The rear of a control desk needs a removable cover, so that an electrician can reach the switchgear. 15 a year.

Heights are from the floor, widths from the desk's middle. The desk is 800 mm wide outside, and its 2 mm side walls end in one upright plane, on which the cover must stop. Set 2 mm in from that plane is a frame with a 3 mm foam gasket and 14 captive M6 nuts: at 375 mm each side, at heights of 30, 325, 620, 915 and 1,210; and at 125 mm each side, at heights of 30 and 1,210.

The desk's top overhangs the back, and its folded edge hangs down to 1,235. The cover must pull straight out below that. The floor is sometimes wet. Protection is to be IP43.

The cover is a flat sheet, because the desk already has the frame, the gasket and the stops. It is 800 mm wide, so both edges land on the side walls. Along the sides, that squeezes the 3 mm foam to 2 mm as long as the sheet stays flat. But the screws there sit 25 mm in from the edges, where a few hundred newtons bend the 2 mm sheet in by another millimetre, and a tight M6 pulls thousands. The four inner screws have no stop at all. So all 14 need a light hand.

It runs from 10 to 1,230 mm above the floor. The lower edge stays off wet concrete, and the upper one clears the overhanging top by 5 mm, so the cover comes straight out.

2 mm DC01 matches the desk's walls. It has to press the gasket between screws up to 295 mm apart; whether it stays flat enough for IP43 is to be tested.

The 14 holes are 7 mm, which lets M6 screws find nuts spread over more than a metre. The blank is laser-cut with 8 mm corners. At 1,220 mm it is handled by its edges, so these are broken by hand before painting.

The part in build123d (millimetres):

```python
"""Desk back."""

from functools import cache
from build123d import *

EDGE_BREAK = 0.3  # on the open cut edges of plates and tubes that are too long for the tumbler
DESK = (430, 800, 1095)
DESK_T = 2
HATCH = (750, 1180)
HATCH_Z = 620


def outline(corners, plane=Plane.XY):
    """A sketch through corners (x, y), or (x, y, radius) where one is rounded."""
    with BuildSketch(plane) as sketch:
        Polygon(*[corner[:2] for corner in corners], align=None)
        for x, y, radius in (corner for corner in corners if len(corner) == 3):
            fillet(sketch.vertices().sort_by_distance((x, y, 0))[0], radius)
    return sketch.sketch


def oblong(length, width, radius, x=0, y=0):
    return [(x + i * length / 2, y + k * width / 2, radius) for i, k in ((-1, -1), (1, -1), (1, 1), (-1, 1))]


def rounds(circles, plane=Plane.XY):
    """A sketch of circles (x, y, diameter)."""
    with BuildSketch(plane) as sketch:
        for x, y, diameter in circles:
            with Locations((x, y)):
                Circle(diameter / 2)
    return sketch.sketch


def plate(corners, thickness, holes=(), windows=()):
    """A flat piece about z = 0, with holes (x, y, diameter) and windows given by their corners."""
    with BuildPart() as flat:
        extrude(outline(corners), thickness / 2, both=True)
        for window in windows:
            extrude(outline(window), thickness, both=True, mode=Mode.SUBTRACT)
        if holes:
            extrude(rounds(holes), thickness, both=True, mode=Mode.SUBTRACT)
    return flat.part


def dressed(sheet, thickness, edge):
    """A laser-cut piece with its cut edges broken on both faces, but for its round holes; with no edge, the piece as cut."""
    is_through = lambda line: line.geom_type == GeomType.LINE and abs(line.length - thickness) < 1e-4
    with BuildPart() as piece:
        add(sheet)
        if edge:
            cuts = [face for face in piece.faces() if any(map(is_through, face.edges()))]
            chamfer([line for face in cuts for line in face.edges() if not (is_through(line) or line.is_closed)], edge)
    return piece.part


def hatch_bolts():
    width, height = HATCH
    return [(width * (i / 3 - 0.5), HATCH_Z + height * (k / 4 - 0.5)) for i in range(4) for k in range(5) if i in (0, 3) or k in (0, 4)]


@cache
def make_desk_back(edge=EDGE_BREAK):
    return dressed(plate(oblong(DESK[1], HATCH[1] + 40, 8, y=HATCH_Z), DESK_T, [(*at, 7) for at in hatch_bolts()]), DESK_T, edge)


result = make_desk_back()
```
